Propeller for one diagonal pair of rotors on a 5-inch acrobatic quadcopter. It turns clockwise seen from above.

- Seat: flat, 12 mm across, with six low teeth that bite into the hub and drive it.
- Stud: M5, 15 mm high above the seat. The lock nut needs 7.1 mm of it and has an 11.8 mm flange.
- Room: the battery's edge is 70 mm from the axis in plan; the next propeller's axis is 157 mm away.
- Drive: 350 W at 26,500 rpm, torque up to 0.16 N m. About 10 N of lift is wanted; 13 N is the strength case.
- It strikes grass and branches often, and is thrown away when damaged, so it must be cheap.
- 4,000 a year.

A cheap twisted blade in thousands points to injection moulding, and polycarbonate is tough enough to bend in a strike before it breaks. Three blades on a 130 mm circle keep 5 mm clear of the battery's edge. The pitch is about 91 mm.

Each blade weighs some 1.0 g, centred near 29 mm, and pulls with about 220 N at full speed. At the root, 10 mm from the axis, it is 2.3 mm thick and 21 mm² in section, so it bears 10 MPa before bending. It joins the hub with a 0.8 mm fillet. Towards the tip the blade thins to about 1 mm, with a 0.3 mm trailing edge, so that the plastic still fills it.

The hub is 7 mm high, which leaves the nut its full thread. Its wall would be 4.2 mm thick and sink in cooling, so three pockets between the blades leave 1.4 mm on either side. Behind each blade the hub is still solid and 4.2 mm thick, so some sinking must be expected there. The underside stays whole for the teeth. Bore and pockets have 0.6 degrees of draft. The hub's outside is a shallow barrel: from mid-height, where the mould parts between the blades, it narrows by 0.04 mm a side towards each face, 0.6 degrees on average. A plain cone that widened down to the underside would make an undercut of up to 0.04 mm beneath the blades and hold the lower half of the mould; turned over, it would hold the upper half above them. The blades' leading edges meet the hub 1.1 mm above mid-height and their trailing edges 0.9 mm below it, which leaves an undercut of about 0.004 mm beside them. Polycarbonate shrinks some 0.6% in cooling, which draws the 4.2 mm wall 0.025 mm off the mould, so that much comes free.

The part in FreeCAD (millimetres):

```python
"""Propeller CW."""

import math
import FreeCAD as App
import Part
from FreeCAD import Vector

HUB_D, HUB_H, HUB_BORE, DRAFT = 13.4, 7, 5.05, 0.6
HUB_POCKET = (4.6, 1.4, 26, 5)  # between the blades' roots: radius, width, angle, depth
BLADES, ROOT_BLEND, POCKET_BLEND = 3, 0.8, 0.5
TRAILING_LAND = 0.3
AIRFOIL = [(0, 0), (0.02, 0.45), (0.1, 0.85), (0.33, 1), (0.65, 0.9), (0.88, 0.58), (1, 0)]  # share of the chord, share of the thickness
BLADE = [(5.4, 3.9, 4.6, -3.7, 2.6, 3.0, 0.1), (10, 5.5, 5.8, -5.1, 1.6, 2.3, 0.5), (16, 6.7, 6.6, -6.4, 0.7, 1.8, 0.7),
         (23, 7.7, 6.9, -6.3, 0.7, 1.5, 0.7), (31, 8.0, 6.9, -5.3, 1.3, 1.4, 0.7), (40, 7.6, 6.6, -4.0, 2.4, 1.25, 0.6),
         (49, 6.5, 6.3, -3.0, 3.5, 1.15, 0.45), (56, 5.1, 6.0, -2.6, 4.0, 1.05, 0.3), (61, 3.8, 5.7, -2.5, 4.2, 1.0, 0.2),
         (63.6, 2.6, 5.5, -2.4, 4.4, 0.9, 0.15), (65, 0.6, 5.1, -2.1, 4.5, 0.7, 0.05)]


def blade_point(row, hand, share, rise=0):
    """A point on the camber line, a share of the chord behind the leading edge, or rise above it."""
    r, lead_y, lead_z, trail_y, trail_z, _, camber = row
    return Vector(r, hand * (lead_y + (trail_y - lead_y) * share), lead_z + (trail_z - lead_z) * share + 4 * camber * share * (1 - share) + rise)


def blade_section(row, hand):
    """One curve from the trailing edge along the face, round the nose and along the back."""
    _, lead_y, lead_z, trail_y, trail_z, thick, _ = row
    high = thick * math.hypot(1, (lead_z - trail_z) / (lead_y - trail_y))
    stations = [(-1, *station) for station in AIRFOIL[:0:-1]] + [(1, *station) for station in AIRFOIL]
    points = [blade_point(row, hand, share, side * (high * full + TRAILING_LAND * share * (1 - full)) / 2) for side, share, full in stations]
    skin = Part.BSplineCurve()
    skin.interpolate(Points=points, Parameters=[side * math.sqrt(share) for side, share, _ in stations])
    return Part.Wire([skin.toShape(), Part.makeLine(points[-1], points[0])])


def pocket_section(z, half):
    """The outline of a hub pocket at height z, half its width to each side of the arc."""
    def polar(r, degrees):
        return Vector(r * math.cos(math.radians(degrees)), r * math.sin(math.radians(degrees)), z)

    end = angle / 2
    inner, outer = radius - half, radius + half
    tip = Vector(-math.sin(math.radians(end)), math.cos(math.radians(end)), 0) * half
    far = polar(radius, end) + tip
    near = Vector(far.x, -far.y, z)
    arcs = [Part.Arc(polar(outer, -end), polar(outer, 0), polar(outer, end)),
            Part.Arc(polar(outer, end), far, polar(inner, end)),
            Part.Arc(polar(inner, end), polar(inner, 0), polar(inner, -end)),
            Part.Arc(polar(inner, -end), near, polar(outer, -end))]
    return Part.Wire([arc.toShape() for arc in arcs])


hand = -1
origin, up = Vector(0, 0, 0), Vector(0, 0, 1)

radius, wide, angle, deep = HUB_POCKET
taper = HUB_H * math.tan(math.radians(DRAFT))
blade = Part.makeLoft([blade_section(row, hand) for row in BLADE], True, False, False, 8)

# the hub's seam falls between two blades
# a barrel outside, which narrows towards both halves of the mould
barrel = Part.Arc(Vector(-HUB_D / 2, 0, 0), Vector(-HUB_D / 2 - taper / 2, 0, HUB_H / 2), Vector(-HUB_D / 2, 0, HUB_H))
inside = Part.makePolygon([Vector(-HUB_D / 2, 0, HUB_H), Vector(-HUB_BORE / 2 - taper, 0, HUB_H),
                           Vector(-HUB_BORE / 2, 0, 0), Vector(-HUB_D / 2, 0, 0)])
hub = Part.Face(Part.Wire([barrel.toShape()] + inside.Edges)).revolve(origin, up, 360)

prop = hub.fuse([blade.rotated(origin, up, i * 360 / BLADES) for i in range(BLADES)])
on_hub = lambda edge: all(abs(math.hypot(v.X, v.Y) - HUB_D / 2) < 2 * taper for v in edge.Vertexes)
prop = prop.makeFillet(ROOT_BLEND, [e for e in prop.Edges if not isinstance(e.Curve, (Part.Circle, Part.Line)) and on_hub(e)])

floor = HUB_H - deep
pocket = Part.makeLoft([pocket_section(HUB_H, wide / 2),
                        pocket_section(floor, wide / 2 - deep * math.tan(math.radians(DRAFT)))], True, True)
prop = prop.cut([pocket.rotated(origin, up, (180 + i * 360) / BLADES) for i in range(BLADES)])
prop = prop.makeFillet(POCKET_BLEND, [e for e in prop.Edges if abs(e.BoundBox.ZMin - floor) < 0.01 and abs(e.BoundBox.ZMax - floor) < 0.01])

result = prop
Part.show(result)
```
